Relay pins plug in beside flat brass bars, and each needs a spring to press it on its bar with 3 to 5 N, for 6 A. The datum is the pin's axis at the relay's underside. The pin is 0.5 mm thick, 0.8 mm wide and reaches 3.5 mm down. The bar's face lies 0.2 mm to the right of the axis, is 2.4 mm wide near the pin, and is flat and free for fastening down to 11.5 mm below. A plastic floor with the pin's hole ends 1.0 mm below the datum, so the spring must stay under it and guide the pin in. At 1.8 million a year, the part sees relay changes and -40 to 60 °C.

Brass creeps too readily for a lasting spring, so this is tinned phosphor bronze, 0.4 mm thick and 2.4 mm wide like the bar's end. It is stamped and bent from strip.

The lowest 2.3 mm lies flat on the bar for a weld. Above that, the leaf bows away and comes back to a rounded knee about 2.5 mm below the relay, which the pin's tip passes by 1 mm. The top flares outward to catch the pin and ends just under the floor.

At rest the knee stands 0.09 mm off the bar, so a 0.5 mm pin bends it 0.41 mm. From the weld's middle to the knee is 7.9 mm, which gives 3 x 110,000 x 0.0128 / 7.9³ = 8.6 N/mm, and so 3.5 N. The stress at the weld is 3.5 x 7.9 / 0.064 = 430 MPa, which asks for hard-rolled strip.

CAD program (CadQuery, mm):

```python
"""Pin leaf, in side view with Y up. X starts at the middle of the 0.8 thick bar, so the pin's axis is at X -0.6; the relay's underside is at Y 70.2."""

import cadquery as cq

STRIP_T = 0.8
STRIP_R = 0.8
SOCKET_W = 2.4
CLIP_T, CLIP_R = 0.4, 0.8  # the leaf's thickness and inner bend radius
PIN_LEAF = [(-0.6, 58.7), (-0.6, 61), (-1.2, 64.9), (-0.65, 67.8), (-1.2, 68.95)]  # from its bar's middle; presses the pin's flat on the bar with 3.5 N


def band(path, thickness, width, radius=STRIP_R + STRIP_T / 2):
    """A bent strip along its middle line, which sets off along Y."""
    line = cq.Wire.makePolygon([cq.Vector(x, y, 0) for x, y in path])
    if len(path) > 2:
        line = line.fillet(radius)
    return cq.Workplane("XZ", origin=(*path[0], 0)).rect(thickness, width).sweep(line)


leaf = band(PIN_LEAF, CLIP_T, SOCKET_W, CLIP_R + CLIP_T / 2)

result = leaf
```
